A flow controller bridges two rows of base blocks in a gas stick. This block ends a row and lifts the gas into the controller, or, turned round, takes it back. The same piece must do both jobs; 2,000 are needed a year.

Positions are from the centre of the controller's port on the top face:
- controller foot: 4.6 mm port, two M4 screws 10.9 mm to either side;
- neighbouring block: meets this one 6.5 mm to the left, its 4.5 mm gas passage 5.7 mm below the top;
- metal sealing rings at both joints, 7.2 mm across, 1.6 mm high, squeezed to 1.2 mm, half of it in each part;
- two M3 tie rods along the row, 6.3 mm to either side and 6.35 mm down, ending 12 mm to the right of the port. Their nuts (5.5 mm across flats, 2.4 mm high) are tightened here to 1.7 kN each and may not stand out;
- bracket below, 12.7 mm under the top face, on M4 screws in line with the controller's.

The gas is pure nitrogen or argon at up to 10.3 bar.

The gas makes one right-angle turn, so two blind holes are enough: one 4.5 mm from the left face and one 4.6 mm from the top, meeting under the port. Each opens in a recess 7.4 mm wide and 0.6 mm deep, half of the ring's squeezed height.

The block is 18.5 mm long, which ends it level with the rods. Round pockets 9.5 mm wide and 4 mm deep sink the nuts and leave room for a thin socket, with 1.6 mm of steel above and below. The rods pass through 3.2 mm holes, 1 mm clear of the M4 threads. Those threads run through the full height, so controller and bracket share them.

Everything is symmetrical across the row, so one piece works either way round. It is milled from 316L bar and electropolished, which gives flat seal faces and clean passages.

The part in OpenSCAD (millimetres):

```openscad
// Short block. The origin is on the bottom face, 12.7 mm straight below the
// centre of the controller's port on the top face; z points up.

$fn = 96;

eps = 0.01;

DRILL_POINT = 140;  // degrees
EDGE = 0.3;
WIDTH = 28.6;
BOLT_SQUARE = 21.8;
BOLT_D = 4;
M3_HOLE = 3.2;
PORT_D = 4.6;
RUN_D = 4.5;
LAND_D = 7.4;
LAND_DEPTH = 0.6;
SIDES = [-BOLT_SQUARE / 2, BOLT_SQUARE / 2];  // each bolt hole holds an M4 socket screw
MFC_L = 105;  // MFC down port
MFC_PORTS = 92;
PORT_INSET = (MFC_L - MFC_PORTS) / 2;
BLOCK_H = 12.7;
SHORT_L = 18.5;
RUN_Z = 7;
TIE_Y = 6.3;
TIE_Z = BLOCK_H / 2;
NUT_HOLE = 9.5;
NUT_DEPTH = 4;

// Holes start at the origin and go down along -z.
module flat_hole(d, depth) {
    translate([0, 0, -depth])
        cylinder(d = d, h = depth + eps);
}

module drilled_hole(d, depth) {
    point = d / 2 / tan(DRILL_POINT / 2);
    rotate_extrude()
        polygon([[0, eps], [d / 2, eps], [d / 2, -depth], [0, -depth - point]]);
}

// A gas passage with the counterbore of its C-seal.
module port(depth, d = PORT_D, land = LAND_D) {
    drilled_hole(d, depth);
    flat_hole(land, LAND_DEPTH);
}

module block() {
    translate([-PORT_INSET, -WIDTH / 2, 0])
        linear_extrude(BLOCK_H)
            hull() {
                translate([EDGE, 0]) square([SHORT_L - 2 * EDGE, WIDTH]);
                translate([0, EDGE]) square([SHORT_L, WIDTH - 2 * EDGE]);
            }
}

difference() {
    block();

    for (y = SIDES)
        translate([0, y, BLOCK_H])
            flat_hole(BOLT_D, BLOCK_H + eps);

    translate([0, 0, BLOCK_H])
        port(BLOCK_H - RUN_Z + PORT_D / 2);

    translate([-PORT_INSET, 0, RUN_Z])
        rotate([0, -90, 0])
            port(PORT_INSET, RUN_D);

    for (y = [-TIE_Y, TIE_Y]) {
        translate([-PORT_INSET, y, TIE_Z])
            rotate([0, -90, 0])
                drilled_hole(M3_HOLE, SHORT_L);
        translate([SHORT_L - PORT_INSET, y, TIE_Z])
            rotate([0, 90, 0])
                flat_hole(NUT_HOLE, NUT_DEPTH);
    }
}
```
